The front of a fan cabinet needs a removable panel that a 300 x 250 mm duct flange can be screwed to. It closes a frame 489 x 454 mm clear. Measured from the panel's centre and outer face, the frame has screw lands 2.9 mm deep, with pilots for ST4.8 screws at (±176, ±217) and (±234.5, 0). A 5 mm foam tape lies on a ledge 10 mm deep all round and seals at 25 to 40% squeeze.

Behind the panel, 12 mm from the outer face, is the fan's mouth, 300 wide and 247 high, centred 49.5 mm above the panel's centre, with a flange 16 mm wide round it. It moves on rubber mounts and must not touch. A rubber seal is glued to the inner face between 20 and 35 mm outside the air opening, and its lip leans inward onto the mouth's flange. The 243 mm fan wheel, 238 mm wide, must come out through that opening. Suction reaches 490 Pa. We need 3,000 a year.

This is a shallow tray in 0.9 mm galvanised sheet, punched on a turret and folded, which needs no dedicated press tool and no paint.

The outline is 488 x 453 mm, 0.5 mm clear of the frame on each side. Its rim is 6.6 mm deep, so the tape is left 3.4 mm and is squeezed by 32%. The six screw seats are sunk 2 mm. With the sheet's thickness their undersides land at 2.9 mm, on the frame, and the screws cannot over-squeeze the foam.

The air opening is 300 x 245 mm: inside the duct's size, with 2 mm to spare for the wheel. Its edges are folded in 8 mm, which stiffens them. That leaves 4 mm to the moving mouth. These flanges stop 9 mm short of each corner, where a square notch lets them fold without sharing metal. About 37 mm of flat sheet remains above the opening, below the screw seats, for the duct flange.

That flange's screws have twelve punched pilots of 3.2 mm, three along each edge at 100 mm pitch, 10 mm outside the opening. They are for ST4.2 x 9.5 screws. A 13 mm screw through a 1 mm duct flange would end 12 mm deep, through the seal's lip and against the moving mouth's flange. The 9.5 mm screws end 8.5 mm deep, about 2 mm short of the lip and 3.5 mm short of the mouth; longer ones must not be used.

The part in CadQuery (millimetres):

```python
"""Outlet panel."""

import math

import cadquery as cq

SHEET = 0.91
BEND = 0.9
FOLD = BEND + SHEET
WIDTH, HEIGHT = 525, 490  # the cabinet is as deep as it is wide
BAR = 18
GAP, RIM = 0.5, 6.6
SCREW_IN, SCREW_PITCH = 28, 352
SEAT = 9.2
SEAT_DEPTH = 2
SCREW_HOLE = 5.3
OUTLET_W, OUTLET_H, OUTLET_UP = 300, 245, 49.5  # clear opening, under the flange of an EN 1505 duct 300 x 250; its middle over the cabinet's
OUTLET_RIM, OUTLET_RELIEF = 8, 9
DUCT_PILOT, DUCT_PITCH, DUCT_OUT = 3.2, 100, 10  # for the duct flange's ST4.2 x 9.5 screws, measured out from the opening; longer ones reach the seal and the moving mouth
PANEL_W, PANEL_H = WIDTH - 2 * (BAR + GAP), HEIGHT - 2 * (BAR + GAP)
WALL_SCREWS = [(s * SCREW_PITCH / 2, t * (HEIGHT / 2 - SCREW_IN)) for s in (-1, 1) for t in (-1, 1)] + [(s * (WIDTH / 2 - SCREW_IN), 0) for s in (-1, 1)]


def bent(depth, start):
    """The section of bent sheet."""
    mid = math.sqrt(0.5)
    return (
        cq.Workplane("XZ")
        .moveTo(start, 0)
        .threePointArc((start + FOLD * mid, FOLD * (1 - mid)), (start + FOLD, FOLD))
        .lineTo(start + FOLD, depth)
        .lineTo(start + BEND, depth)
        .lineTo(start + BEND, FOLD)
        .threePointArc((start + BEND * mid, FOLD - BEND * mid), (start, SHEET))
        .close()
    )


def rims(width, height, depth, inward=False, relief=0):
    """Four flanges folded up to an outline of this size: round a panel, or inward round its opening."""
    flanges = []
    for turn, across, along in ((0, width, height), (90, height, width), (180, width, height), (270, height, width)):
        flange = bent(depth, (-1 if inward else 1) * across / 2 - FOLD).extrude(along / 2 - (relief or FOLD), both=True)
        flanges.append(flange.rotate((0, 0, 0), (0, 0, 1), turn + 180 * inward).val())
    return cq.Workplane("XY").newObject(flanges)


def panel(height, seats):  # the rim's open corners get a dab of sealant, left out
    """The outer face lies on z = 0. Each screw's seat is sunk to bear on the bar's land."""
    cone = cq.Solid.makeCone(SEAT / 2 + SEAT_DEPTH, SEAT / 2, SEAT_DEPTH)
    places = cq.Workplane("XY").pushPoints(seats)
    sunk = places.eachpoint(lambda loc: cone.moved(loc))
    holes = places.circle(SCREW_HOLE / 2).extrude(SHEET + SEAT_DEPTH + 1)
    return (
        cq.Workplane("XY")
        .box(PANEL_W - 2 * FOLD, height - 2 * FOLD, SHEET, centered=(True, True, False))
        .union(rims(PANEL_W, height, RIM))
        .union(sunk.translate((0, 0, SHEET)))
        .cut(sunk)
        .cut(holes)
    )


middle = cq.Workplane("XY", origin=(0, OUTLET_UP, 0))
corner = OUTLET_RELIEF + FOLD + 0.5

outlet = (
    panel(PANEL_H, WALL_SCREWS)
    .cut(middle.rect(OUTLET_W + 2 * FOLD, OUTLET_H + 2 * FOLD).extrude(RIM))
    .union(rims(OUTLET_W, OUTLET_H, OUTLET_RIM, True, OUTLET_RELIEF).translate((0, OUTLET_UP, 0)))
    .cut(
        middle.rarray(OUTLET_W - 2 * OUTLET_RELIEF + corner, OUTLET_H - 2 * OUTLET_RELIEF + corner, 2, 2)
        .rect(corner, corner)
        .extrude(RIM)
    )
    .cut(middle.rarray(DUCT_PITCH, OUTLET_H + 2 * DUCT_OUT, 3, 2).circle(DUCT_PILOT / 2).extrude(RIM))
    .cut(middle.rarray(OUTLET_W + 2 * DUCT_OUT, DUCT_PITCH, 2, 3).circle(DUCT_PILOT / 2).extrude(RIM))
)

result = outlet
```
